Spray leaves this drone from a spinning disc below each rotor, and the disc breaks the liquid into droplets.

- Datum: the upright shaft's axis and the disc's top face. The fixed housing ends 2 mm above that face; its two screw heads, 5.7 mm across and 10 mm from the axis, reach 1.65 mm lower.
- Liquid falls from a 4.2 mm hole at 20 mm radius, at about 5 L/min.
- The shaft is 8.3 mm in diameter with two flats 6 mm apart, and ends in a shoulder 6 mm below the top face. From there the flats run 3 mm up, and an M5 thread runs 11 mm down. An M5 lock nut, 8 mm across flats, holds the disc.
- Speed is up to 20,000 rpm; the motor gives 0.24 N m, 0.4 at peak.
- It handles pesticides and grit, and the user changes it when worn.
- Make 480 a year.

At 20,000 rpm a 76 mm rim runs at 80 m/s. The stress is at most about ρv² = 1,410 × 80² = 9 MPa, which acetal carries easily. Acetal also resists many spray chemicals, and it turns cleanly and true, which matters for balance. The disc is turned, then milled.

A dish 50 mm across and 4 mm deep catches the liquid, whose stream reaches 22 mm radius. Twenty-four radial grooves, 3 mm wide and as deep as the dish, lead through the rim and divide the flow evenly.

A slot 6.1 mm wide and 2 mm deep in the dish's floor fits over the shaft's flats, so the drive doesn't rely on friction under the nut. The shoulder seats on the slot's floor, with 4 mm of acetal between it and the nut. The 5.1 mm bore alone wouldn't centre the disc well enough: an M5 thread is 4.83 to 4.98 mm across, so the disc could sit 0.06 to 0.14 mm off the axis. At 20,000 rpm its 69 g would then pull on the motor's bearings with about 20 to 40 N. So a 16 mm boss is left standing in the dish, 1 mm below the top face so that it clears the housing's screw heads by 1.35 mm, and bored 2.5 mm deep to 8.32 mm, a light push fit on the shaft's 8.3 mm round above the flats. The round enters 2 mm, and the last 0.5 mm of the bore stays free, so that only the shoulder seats. The slot is then milled down through the boss. It leaves two arcs of the bore, which with 0.02 mm of play hold the disc within 0.015 mm of the axis, and the pull to about 4.5 N.

The nut sits in a 24 mm recess below, which leaves room for a socket. The lower edge is cut back in a cone.

CAD program (FreeCAD, mm):

```python
"""Atomiser disc."""

import FreeCAD as App
import Part
from FreeCAD import Vector

DOWN = Vector(0, 0, -1)
DISC_D = 76
DISC_H = 15
DISH_D = 50
DISH_DEPTH = 4
DISC_WEB = 6
DISC_GROOVES = 24
GROOVE_W = 3
DOG_FLATS, DOG_H = 6, 2  # two flats on the atomiser's shaft drive the disc


def hole(z, d, depth):
    return Part.makeCylinder(d / 2, depth, Vector(0, 0, z), DOWN)


def block(xs, ys, zs, radius=0):
    """A box between limits, its upright edges rounded."""
    box = Part.makeBox(xs[1] - xs[0], ys[1] - ys[0], zs[1] - zs[0], Vector(xs[0], ys[0], zs[0]))
    if radius:
        upright = [e for e in box.Edges if e.BoundBox.ZLength > (zs[1] - zs[0]) / 2]
        box = box.makeFillet(radius, upright)
    return box


def span(width, middle=0):
    return middle - width / 2, middle + width / 2


def turned(profile):
    """A half section of (radius, height), revolved about z."""
    points = [Vector(r, 0, z) for r, z in profile]
    face = Part.Face(Part.makePolygon(points + points[:1]))
    return face.revolve(Vector(0, 0, 0), Vector(0, 0, 1), 360)


DISC_OUTSIDE = [(DISC_D / 2 - 2, 0), (DISC_D / 2, -2), (DISC_D / 2, 6 - DISC_H), (DISC_D / 2 - 8, -DISC_H)]
DISC_NUT_D, DISC_BORE, DOG_SLOT = 24, 5.1, (13, DOG_FLATS + 0.1, 1.8)
DISC_BOSS_D, DISC_BOSS_DROP, DISC_SEAT = 16, 1, (8.32, 2.5)  # its bore centres the disc on the shaft's 8.3 round


def make_atomiser_disc():
    """The grooves in its rim fling the liquid out as droplets."""
    part = turned([(0, 0), *DISC_OUTSIDE, (0, -DISC_H)])
    part = part.cut(hole(0, DISH_D, DISH_DEPTH))
    boss = hole(-DISC_BOSS_DROP, DISC_BOSS_D, DISH_DEPTH - DISC_BOSS_DROP)
    part = part.fuse(boss).removeSplitter()
    part = part.cut(hole(-DISC_BOSS_DROP, *DISC_SEAT))
    part = part.cut(hole(-DISH_DEPTH - DISC_WEB, DISC_NUT_D, DISC_H))
    part = part.cut(hole(0, DISC_BORE, DISC_H))
    part = part.cut(block(span(DOG_SLOT[0]), span(DOG_SLOT[1]), (-DISH_DEPTH - DOG_H, 0), DOG_SLOT[2]))
    groove = block(span(DISC_D / 4, (DISH_D + DISC_D) / 4), span(GROOVE_W), (-DISH_DEPTH, 0))
    for i in range(DISC_GROOVES):
        part = part.cut(groove.rotated(Vector(0, 0, 0), Vector(0, 0, 1), i * 360 / DISC_GROOVES))
    return part.removeSplitter()


result = make_atomiser_disc()
Part.show(result)
```
